This is the body of a humanoid's right upper arm, which joins an aluminium spar on its outer side to a free pivot and the elbow drive, and houses the cables; 20 a year. From the shoulder's swing axis, with x down the arm and z outward, the spar's inner face lies at z = 20.5 with ribs of 12 × 16 at x = 86 and 124 that reach in to z = 11 and have M4 cross threads at z = 15, the pivot's 15 mm stub seats at z = −31 with six 2.2 mm screws on a 24 circle, the joint cage fills z = −26 to 19.5 within radius 50.5, and the elbow drive, 81.5 over ribs and 27 long with nine M3 on a 75 circle, is centred at x = 220, z = 7, with a 64 mm cap that runs on to z = −13.5 and has a cable tie at x = 179, and a 21 × 4 bearing from z = −18 to −14. Swung 30° back, the arm nears a bracket of 41.8 half width with 4 mm cables round it; a coupling of 13.6 × 5.2 × 20 stays inside, and the hand carries 1 kg at 458.

The spar takes the drive torque, so the body can be light: PA12, sintered in one piece with 3 mm walls (at the elbow 1.6 round the drive's cap, and 1.2 over its cable tie), and no mould for 20 a year.

It is a channel that lies open toward the spar. Cross walls with pockets fit the spar's ribs, and M4 screws from behind pull the two together into a closed box.

At the shoulder a blade of 4.5 mm, from z = −26.5 to −31, takes the pivot, and the crotch is cut to radius 50.5 for the cage. A further relief of 47.3 leaves 5.5 mm round the bracket, so that 4 mm cables aren't nipped with the arm back.

At the elbow a domed cheek holds the drive by its nine screws, with a 21.2 bearing seat for glue, and a bridge guards the drive's far side without touching it. A slot of 26 × 8 in the back passes one plug, and a cradle inside holds the coupling, so that pulls on the cable end there.

The model, in FreeCAD:

```python
"""Right upper arm."""

import math

import FreeCAD as App
import Part
from FreeCAD import Vector

SHOULDER_X = 178
LINK = 220  # upper arm, thigh and shin, from axis to axis
BODY_D = 74
BODY_L = 27
RIB_CIRCLE = 75
RIB_D = 6.5
RIB_ANGLES = range(20, 360, 40)  # the socket looks along +x, between two ribs
DUCT_ANGLE, DUCT_R, DUCT_D, DUCT_WALL = 160, 36, 7, 1.25  # carries the phase leads past the rotor
CAP_D = 64
CAP_CHAMFER = 2.5
FLANGE_FACE = 7
OUT_CIRCLE, OUT_ANGLES = 24, range(30, 360, 60)
CAP_LEDGE = -31
WINDOW_FLOOR = -29.7
BOARD_T = 1.6
SOCKET_W, SOCKET_H, SOCKET_L, SOCKET_MOUTH, PLUG_L = 13.6, 5.2, 11, 30.5, 9  # XT30 with two signal pins
SOCKET_Z = CAP_LEDGE + BOARD_T + SOCKET_H / 2
PLUG_ROOM = SOCKET_W / 2 + 0.7  # half the width of its groove in a cheek
MOTOR_SOCKET = (15, 4, 5.5)
TONGUE_END = 44.7
TONGUE_UNDER = -30.8
TONGUE_PLAY = 0.4
TIE_W, TIE_T, TIE_AT = 2.5, 1, SOCKET_MOUTH + PLUG_L + 0.2
HALF = BODY_L / 2
CHEEK_T = 6
CHEEK_ROUND = 5
CHEEK = HALF + CHEEK_T
SPAR_IN, SPAR_T = HALF + FLANGE_FACE, 6
SPAR_OUT = SPAR_IN + SPAR_T
STEP = SPAR_OUT - CHEEK  # each link sets the next module so much further out
DOME_TOP, DOME_FLOOR = -26, -21
BLADE_IN, BLADE_OUT = -26.5, -31
EYE_R, EYE_ROUND, BLADE_L = 16, 1.5, 66
SWEEP_R = 50.5  # room of a fork round the cheeks
LOOP_ROOM = 5.5  # swung right back, a fork leaves so much round the roll bracket for the cables
IDLER_BEARING = (15, 21, 4)  # 6702
IDLER_SEAT = IDLER_BEARING[1] + 0.2  # room for glue in the sintered seat
IDLER_SCREW = 2.2
HEAD_BORE, HEAD_DEPTH = 6, 3.2  # counterbore for M3
CLEAR = {3: 3.4, 4: 4.5}
ROLL_FACE = 55  # from a pitch axis to the front face of its roll module
KNUCKLE_CORNERS = ((-45, 22, 10), (-45, -22, 10), (-24, -42.5, 16), (23, -42.5, 16), (46, -21, 18), (46, 21, 18), (23, 42.5, 16), (-24, 42.5, 16))
KNUCKLE_BRIDGE = 7  # the bridge round a knee or elbow starts so far past the axis
LUG_Z, CROSS_Z, RIB_W, RIB_L = 11, 15, 12, 16  # ribs on the spars take screws from behind
LINK_WALL, CROSS_SEAT = 3, 11
CABLE_SLOT = (26, 8)
CABLE_IN = 104
CABLE_Z = -2
COUPLING, CRADLE_T, CRADLE_PLAY = (144, -3.2, -3.7), 2, 0.2  # the socket's mouth
LINK_EDGE = ((34, EYE_R, 60), (105, 27.5, 300), (190, 30))
LINK_RIBS, WINDOW_X = (86, 124), 158
# x, inner side, its corner radius
LINK_ROWS = ((42, -29, 3), (56, -29, 4), (70, -27.5, 8), (86, -23.5, 13), (104, -19.5, 16), (124, -16.3, 15), (146, -13.6, 10), (168, -12.5, 4), (190, -12.4, 3))
CROTCH = ((SPAR_IN + 1, 0), (SPAR_IN + 1, 60, 4), (9, 71, 14), (-8, 63, 20), (BLADE_IN, 45, 8), (BLADE_IN, 0))  # z, x
ANGLE_T = 6.35  # wall of the hip and ankle brackets; the arm's crotch is cut with it too
SEAT_R = 41.8
PLATE_T = 4.76
BEND_R = 14.3
BEND_START = ROLL_FACE - PLATE_T - BEND_R
ROOT_FACE = 121
ROOT_REACH = SHOULDER_X - ROOT_FACE - FLANGE_FACE
BUS_D = 4
ORIGIN, X_DIR, Y_DIR, Z_DIR = Vector(0, 0, 0), Vector(1, 0, 0), Vector(0, 1, 0), Vector(0, 0, 1)
FLAT = App.Placement()
SIDE_VIEW = App.Placement(ORIGIN, App.Rotation(Z_DIR, X_DIR, Y_DIR))  # profiles in (z, x), extruded along y


def polar(r, angle):
    return r * math.cos(math.radians(angle)), r * math.sin(math.radians(angle))


def circle_of(d, angles, turn=0):
    return [polar(d / 2, a + turn) for a in angles]


def border(*corners):
    """The edges round corners (x, y) or (x, y, radius), from the last corner on."""
    points = [Vector(c[0], c[1], 0) for c in corners]
    bends = []
    for i, p in enumerate(points):
        r = corners[i][2] if len(corners[i]) > 2 else 0
        if not r:
            bends.append((p,))
            continue
        before = (points[i - 1] - p).normalize()
        after = (points[(i + 1) % len(points)] - p).normalize()
        half = before.getAngle(after) / 2
        reach = r / math.tan(half)
        middle = (before + after).normalize() * (r / math.sin(half) - r)
        bends.append((p + before * reach, p + middle, p + after * reach))
    edges = []
    for i, bend in enumerate(bends):
        edges.append(Part.LineSegment(bends[i - 1][-1], bend[0]).toShape())
        if len(bend) == 3:
            edges.append(Part.Arc(*bend).toShape())
    return edges


def outline(*corners):
    """A polygon of corners (x, y) or (x, y, radius)."""
    return Part.Face(Part.Wire(border(*corners)))


def about_x(*corners):
    """Corners above the x axis, and their mirror images."""
    return [(c[0], -c[1], *c[2:]) for c in corners] + list(corners[::-1])


def oblong(x0, x1, y0, y1, r=0):
    return outline((x0, y0, r), (x1, y0, r), (x1, y1, r), (x0, y1, r))


def slab(face, z0, z1, place=FLAT):
    solid = face.translated(Vector(0, 0, z0)).extrude(Vector(0, 0, z1 - z0))
    return solid.transformed(place.toMatrix())


def turned(*profile):
    """Revolves corners (r, z) or (r, z, radius) about the z axis."""
    return outline(*profile).rotated(ORIGIN, X_DIR, 90).revolve(ORIGIN, Z_DIR, 360)


def posts(points, d, z0, z1, place=FLAT):
    return [Part.makeCylinder(d / 2, z1 - z0, Vector(x, y, z0)).transformed(place.toMatrix()) for x, y in points]


def cut_all(shape, tools):
    for tool in tools:
        shape = shape.cut(tool)
    return shape


def round_bottom(solid, r):
    bottom = solid.BoundBox.ZMin + 0.01
    return solid.makeFillet(r, [e for e in solid.Edges if e.BoundBox.ZMax < bottom])


CENTRE = [(0, 0)]
OUT_HOLES = circle_of(OUT_CIRCLE, OUT_ANGLES)


def domed_cheek():
    """The inner cheek: it covers the module's cap and carries the idler bearing."""
    plate = round_bottom(slab(outline(*KNUCKLE_CORNERS), -CHEEK, -HALF), CHEEK_ROUND)
    dome = turned((0, DOME_TOP), (26.5, DOME_TOP, 14), (35.2, 1 - CHEEK), (0, 1 - CHEEK))
    return plate.fuse(dome).removeSplitter()


def tongue_room(end):
    half, root = PLUG_ROOM, CAP_D / 2
    return outline(*about_x((root - 3, half + 1), (root + 1, half + 1), (root + 2, half), (end, half)))


def cheek_room(socket):
    """Room in a domed cheek for the cap, the idler bearing, the screws, the plugs, the tongue and its tie."""
    room = CAP_D / 2 + 0.5
    ribs = circle_of(RIB_CIRCLE, RIB_ANGLES, socket)
    turn = App.Placement(ORIGIN, App.Rotation(Z_DIR, socket))
    tools = [turned((0, -HALF), (room, -HALF), (room, DOME_FLOOR + CAP_CHAMFER + 0.2), (room - CAP_CHAMFER - 0.2, DOME_FLOOR), (IDLER_SEAT / 2, DOME_FLOOR), (IDLER_SEAT / 2, DOME_FLOOR - IDLER_BEARING[2]),
                    (IDLER_BEARING[1] / 2 - 1.5, DOME_FLOOR - IDLER_BEARING[2]), (IDLER_BEARING[1] / 2 - 1.5, DOME_TOP - 1), (0, DOME_TOP - 1))]
    tools += posts(ribs, CLEAR[3], -CHEEK - 3, -HALF)
    tools += posts(ribs, HEAD_BORE, -CHEEK - 3, -CHEEK + HEAD_DEPTH)
    tools.append(slab(oblong(room - 3, LINK - WINDOW_X, -PLUG_ROOM, PLUG_ROOM), HALF + SOCKET_Z - SOCKET_H / 2 - 0.5, -HALF, turn))
    tools.append(slab(tongue_room(TONGUE_END + TONGUE_PLAY), HALF + TONGUE_UNDER - TONGUE_PLAY, -HALF, turn))
    tools.append(slab(tongue_room(TIE_AT + TIE_W + TONGUE_PLAY), HALF + TONGUE_UNDER - TIE_T, -HALF, turn))
    for hand in (1, -1):  # the motor's plug lies on another side in a left and a right limb
        turn = App.Placement(ORIGIN, App.Rotation(Z_DIR, socket + hand * DUCT_ANGLE))
        tools.append(slab(oblong(room - 3, DUCT_R + DUCT_D / 2 + 1, -MOTOR_SOCKET[0] / 2 - 0.5, MOTOR_SOCKET[0] / 2 + 0.5), HALF + WINDOW_FLOOR - 0.3, -HALF, turn))
    return tools


def link_flanks():
    """The link's outline, run on past its end."""
    (x0, y0, _), (x1, y1) = LINK_EDGE[-2:]
    return outline(*about_x((0, EYE_R), *LINK_EDGE[:-1], (x1 + 4, y1 + 4 * (y1 - y0) / (x1 - x0))))


def half_depth(face, x):
    across = Part.makeLine(Vector(x, 0, 0), Vector(x, 60, 0))
    return max(v.Y for v in across.common(face).Vertexes)


def inner_blade(length, width):
    edges = border(*about_x((0, EYE_R), (34, EYE_R), (length, width, 9)))
    edges[0] = Part.Arc(Vector(0, EYE_R, 0), Vector(-EYE_R, 0, 0), Vector(0, -EYE_R, 0)).toShape()  # the eye
    return round_bottom(slab(Part.Face(Part.Wire(edges)), BLADE_OUT, BLADE_IN), EYE_ROUND)


def link_loft(rows, wall=0):
    """A channel along x, flat toward the spar and sculpted on the inner side; with wall, the room in it."""
    flanks = link_flanks()
    sections = []
    for x, z, r in rows:
        y, top, low, corner = half_depth(flanks, x) - wall, SPAR_IN + wall, z + 1.1 * wall, max(r - wall, 1.5)
        section = Part.Wire(border((-y, low, corner), (y, low, corner), (y, top), (-y, top)))
        place = App.Placement(Vector(x, 0, 0), App.Rotation(Y_DIR, Z_DIR, X_DIR))
        sections.append(section.transformed(place.toMatrix()))
    return Part.makeLoft(sections, True, False, False, 8)


def fork_room():
    roll_axis = Vector(*polar(1, 90 - RANGES["hip pitch"][1]), 0)
    start = ROLL_FACE - ANGLE_T - LOOP_ROOM
    return [
        slab(outline(*CROTCH), -40, 40, SIDE_VIEW),
        *posts(CENTRE, 2 * SWEEP_R, BLADE_IN + 4, SPAR_OUT),
        Part.makeCylinder(SEAT_R + LOOP_ROOM, ROLL_FACE + BODY_L - start, roll_axis * start, roll_axis),
    ]


def shoulder_room():
    # the shoulder bracket's seat runs straight on into its bend, and nears the fork of an arm that is swung back and rolled in
    seat = App.Placement(ORIGIN, App.Rotation(Z_DIR, -RANGES["arm swing"][1]) * App.Rotation(Y_DIR, RANGES["shoulder roll"][0]))
    section, bend = oblong(0, SEAT_R + LOOP_ROOM, ROLL_FACE - PLATE_T - LOOP_ROOM, ROLL_FACE + BODY_L, LOOP_ROOM), PLATE_T + BEND_R - ROOT_REACH
    curve = section.translated(Vector(0, 0, bend)).revolve(Vector(0, BEND_START, bend), Vector(-1, 0, 0), 90)
    return [slab(section, bend, 0, seat), curve.transformed(seat.toMatrix())]


def cradle():
    """A shelf between two notched walls, which keep plug and socket together and take the cable's pull. The far wall closes the channel."""
    seat = App.Placement(Vector(*COUPLING), App.Rotation(Z_DIR, 180))  # the socket looks up the link
    half, top = SOCKET_W / 2, SOCKET_H / 2
    near, far, notch = PLUG_L + CRADLE_PLAY, -SOCKET_L - CRADLE_PLAY, BUS_D / 2 + CRADLE_PLAY
    shelf = slab(oblong(far, near, -half, half), -top - CRADLE_T, -top)
    near_wall = slab(oblong(near, near + CRADLE_T, -half, half), -20, top)
    far_wall = slab(oblong(COUPLING[0] - WINDOW_X, far, -40, 40), -20, 40)
    piece = shelf.fuse(near_wall).fuse(far_wall).removeSplitter()
    piece = piece.cut(slab(oblong(far - 5, near + 5, -notch, notch), -top, 40))
    return piece.transformed(seat.toMatrix())


def hollow_link(body, span, ribs):
    """Hollows a body from x = span[0] to span[1], and leaves its cradle, and a cross wall at each of the spar's ribs."""
    room = link_loft([row for row in LINK_ROWS if row[0] > span[0] - 10], LINK_WALL)
    room = room.common(slab(oblong(*span, -40, 40), -40, 40))
    room = room.cut(cradle())
    for x in ribs:
        room = room.cut(slab(oblong(x - RIB_L / 2 - 2.5, x + RIB_L / 2 + 2.5, -40, 40), LUG_Z - 3, 40))
    body = body.cut(room)
    play = 0.15
    for x in ribs:
        rib = oblong(x - RIB_L / 2 - play, x + RIB_L / 2 + play, -RIB_W / 2 - play, RIB_W / 2 + play, 2)
        body = body.cut(slab(rib, LUG_Z - 0.5, SPAR_IN + 1))
        body = cut_all(body, posts([(CROSS_Z, x)], CLEAR[4], 0, 40, SIDE_VIEW))
        body = cut_all(body, posts([(CROSS_Z, x)], 7.6, CROSS_SEAT, 40, SIDE_VIEW))
    return body


def cable_slot(x, z, size=CABLE_SLOT, floor=8):
    end, r = size[0] / 2, size[1] / 2
    a, b = Vector(z - r, x + end - r, 0), Vector(z + r, x + end - r, 0)
    c, d = Vector(z + r, x - end + r, 0), Vector(z - r, x - end + r, 0)
    slot = Part.Wire([
        Part.Arc(a, Vector(z, x + end, 0), b).toShape(),
        Part.LineSegment(b, c).toShape(),
        Part.Arc(c, Vector(z, x - end, 0), d).toShape(),
        Part.LineSegment(d, a).toShape(),
    ])
    return slab(Part.Face(slot), floor, 40, SIDE_VIEW)


def knuckle_bridge():
    bridge = slab(outline(*KNUCKLE_CORNERS), -HALF, HALF - 0.3)
    bridge = bridge.common(slab(oblong(KNUCKLE_BRIDGE, 60, -60, 60), -HALF - 1, HALF + 1))
    tools = posts(CENTRE, BODY_D + 2, -HALF - 1, HALF + 1)
    tools += posts(circle_of(RIB_CIRCLE, range(-80, 81, 20)), RIB_D + 1, -HALF - 1, HALF + 1)
    tools += posts(circle_of(2 * DUCT_R, (DUCT_ANGLE, -DUCT_ANGLE), 180), DUCT_D + 2 * DUCT_WALL + 1, -HALF - 1, HALF + 1)
    return cut_all(bridge, tools)


def link_body():
    """Upper arm: inner blade, channel, and the next joint's domed cheek with its bridge."""
    joint = Vector(LINK, 0, STEP)
    window = outline((STEP - HALF, WINDOW_X, 9), (SPAR_IN + 1, WINDOW_X, 5), (SPAR_IN + 1, LINK), (STEP - HALF, LINK))
    body = link_loft(LINK_ROWS)
    body = cut_all(body, fork_room())
    body = body.cut(slab(window, -45, 45, SIDE_VIEW))
    body = body.fuse(inner_blade(BLADE_L, EYE_R + 1.5)).removeSplitter()
    body = cut_all(body, shoulder_room())
    body = body.fuse(domed_cheek().translated(joint)).removeSplitter()
    body = body.fuse(knuckle_bridge().translated(joint)).removeSplitter()
    body = hollow_link(body, (76, WINDOW_X + 16), LINK_RIBS)
    body = cut_all(body, [tool.translated(joint) for tool in cheek_room(180)])
    body = body.cut(cable_slot(CABLE_IN, CABLE_Z))
    body = cut_all(body, posts(CENTRE, IDLER_BEARING[0] + 0.2, BLADE_OUT, BLADE_IN))
    body = cut_all(body, posts(OUT_HOLES, IDLER_SCREW - 0.5, BLADE_OUT, BLADE_IN))
    return body.removeSplitter()


RANGES = {  # the controller's limits, for a left limb that hangs straight; backward, arm swing and hip pitch end where a link nears its bracket
    "shoulder roll": (-10, 110), "arm swing": (-90, 30), "hip pitch": (-87, 32),
}
part = link_body()

result = part.mirror(ORIGIN, Y_DIR)
Part.show(result)
```
